- The piston rod of an air cylinder pushes and pulls a guided tray here, and must not be forced sideways by it.
- Datum: the rear face of the tray's web (steel, 5 thick, hole 26.3).
- On the rod: a collar 19 across, whose pushing face lies 20 behind the datum. From it a 13.5 shank runs 11.3 forward to a washer of 20 × 2 and a screw head of 16 × 10.
- The tray must float on these by 0.75 to each side and 0.3 lengthwise.
- A jaw plate lies flat on the web's front.
- Drawn in, this piece enters a 32 mm hole in the frame.
- Loads: 1,960 N push, 1,762 N pull.
- Greased, in dry air; 20 a year.

The float is the whole function, so the socket is a cup with one accurate end wall. The wall is 11.0 thick against the 11.3 shank, which gives the 0.3 of end play. Its hole is 15 for the 13.5 shank, which gives 0.75 to each side.

The collar pushes on a ring from 15 to 19 mm: 107 mm², or 18 MPa at 1,960 N. The washer pulls on 137 mm², or 13 MPa. Greased S235 takes both, and it welds to the web.

In front of the wall, a room 22 wide and 14 deep lets the washer float and keeps the screw head below the jaw plate.

Outside, the body is 30 mm, 1 mm clear all round in the frame's hole. A 26 mm spigot centres it in the web. It is turned, welded in, and its rear face is cut afterwards so that the collar meets it squarely.

The part in CadQuery (millimetres):

```python
"""Centre socket. The shoulder bears on the web's rear face at z = 0, z runs to the rear, and the spigot ends flush with the web's front. The end wall floats between the rod's collar and the washer."""

import cadquery as cq

LEAD_IN = 0.5
M10_WASHER_D = 20
SHEET = 5
SPIGOT_D = 26
SOCKET_D = 30
CENTRE_SOCKET = 20
COUPLING_D = 13.5
COUPLING_WALL = 11
COUPLING_FLOAT = 0.75
COUPLING_HOLE = COUPLING_D + 2 * COUPLING_FLOAT
COUPLING_ROOM, COUPLING_ROOM_DEPTH = M10_WASHER_D + 2 * COUPLING_FLOAT + 0.5, SHEET + CENTRE_SOCKET - COUPLING_WALL  # for washer and screw head


result = (
    cq.Workplane("XY")
    .circle(SOCKET_D / 2)
    .extrude(CENTRE_SOCKET)
    .faces("<Z")
    .workplane()
    .circle(SPIGOT_D / 2)
    .extrude(SHEET)
    .edges("<Z or >Z")
    .chamfer(LEAD_IN)
    .faces("<Z")
    .workplane()
    .cboreHole(COUPLING_HOLE, COUPLING_ROOM, COUPLING_ROOM_DEPTH)
)
```
